- Closes the pipe port of a new brake cylinder from packing until a mechanic fits the pipe, then is thrown away.
- Datum: the flat face round the port.
- Port: M10 × 1 internal thread, 9 mm across its crests, with a 90° countersink 10.6 mm across at the face. The hole is 10.5 mm deep before it narrows.
- It must stay in during transport, come out by hand without tools, and leave no shreds in the port.
- No pressure; store and van temperatures; traces of brake fluid.
- 50,000 a year, as cheap as possible.

As a throw-away piece it should take one moulding shot and no thread. LDPE is soft enough to wedge on the iron crests.

The plug is a plain taper, 8.6 mm at the tip and 9.3 mm near the face. It meets the 9 mm crests over only about 2 mm of depth, with at most 0.3 mm of interference on the diameter. With no barb there is little to shear off as it comes out. A cone under the stem stops on the countersink, so it can't be pushed in too far. The pull-out force is to be tested.

A 15.8 mm flange, 1 mm thick, stands 4 mm off the face, and fingertips get under it. The inside is hollow, with walls of roughly 1 mm, to save material and cooling time.

The taper serves as draft. The two mould plates part under the flange, and the gate is on its rim, away from the sealing taper.

CAD program (CadQuery, mm):

```python
"""Shipping plug."""

import math

import cadquery as cq

INLET_D = 10
PORT_SINK = 0.3
PLUG_OUT, FLANGE_D, FLANGE_T, PLUG_HOLE_D, PLUG_STEP, PLUG_STEP_D = 5, 15.8, 1, 8.8, 2.5, 8.1
GATE_W = 1.6
GATE_L = 1.1
GATE_T = 0.7
PLUG_IN, PLUG_FLOOR_D, PLUG_WALL, PLUG_R = 6, 6.8, 1, 0.4
PLUG_TIP_D, PLUG_SHANK_D = 8.6, 9.3  # a plain taper that wedges in the first crests of the thread, 9 across
PLUG_STEM_D, PLUG_NECK_D = 10.4, 10.6  # the stem stops on the countersink


def rims(*corners):
    """Filter for the circular edges at the given corners (diameter, z)."""
    return lambda e: e.geomType() == "CIRCLE" and any(
        abs(2 * e.radius() - d) < 1e-3 and abs(e.Center().z - z) < 1e-3 for d, z in corners
    )


under, step_z, floor = PLUG_OUT - FLANGE_T, PLUG_OUT - PLUG_STEP, PLUG_WALL - PLUG_IN
shank_top, stem_foot = [(d - INLET_D) / 2 - PORT_SINK for d in (PLUG_SHANK_D, PLUG_STEM_D)]

corners = [
    (0, -PLUG_IN), (PLUG_TIP_D, -PLUG_IN), (PLUG_SHANK_D, shank_top),  # taper
    (PLUG_STEM_D, stem_foot), (PLUG_NECK_D, under),  # stem
    (FLANGE_D, under), (FLANGE_D, PLUG_OUT), (PLUG_HOLE_D, PLUG_OUT),
    (PLUG_HOLE_D - 0.1, step_z), (PLUG_STEP_D, step_z - 0.2), (PLUG_FLOOR_D, floor), (0, floor),
]
plug = (
    cq.Workplane("XZ")
    .polyline([(d / 2, z) for d, z in corners])
    .close()
    .revolve(360, (0, 0, 0), (0, 1, 0))
)
plug = plug.edges().filter(
    rims(
        (PLUG_TIP_D, -PLUG_IN),
        (PLUG_SHANK_D, shank_top),
        (PLUG_NECK_D, under),
        (FLANGE_D, PLUG_OUT),
        (PLUG_HOLE_D, PLUG_OUT),
    )
).fillet(PLUG_R)
plug = plug.edges().filter(rims((PLUG_FLOOR_D, floor))).fillet(0.6)

gate_tip = GATE_W / 2 - 2 * GATE_L / math.tan(math.radians(80))
gate = (
    cq.Workplane("XY", origin=(FLANGE_D / 2, 0, under))
    .polyline([(-GATE_L, -GATE_W / 2), (GATE_L, -gate_tip), (GATE_L, gate_tip), (-GATE_L, GATE_W / 2)])
    .close()
    .extrude(GATE_T)
)

result = plug.union(gate)
```
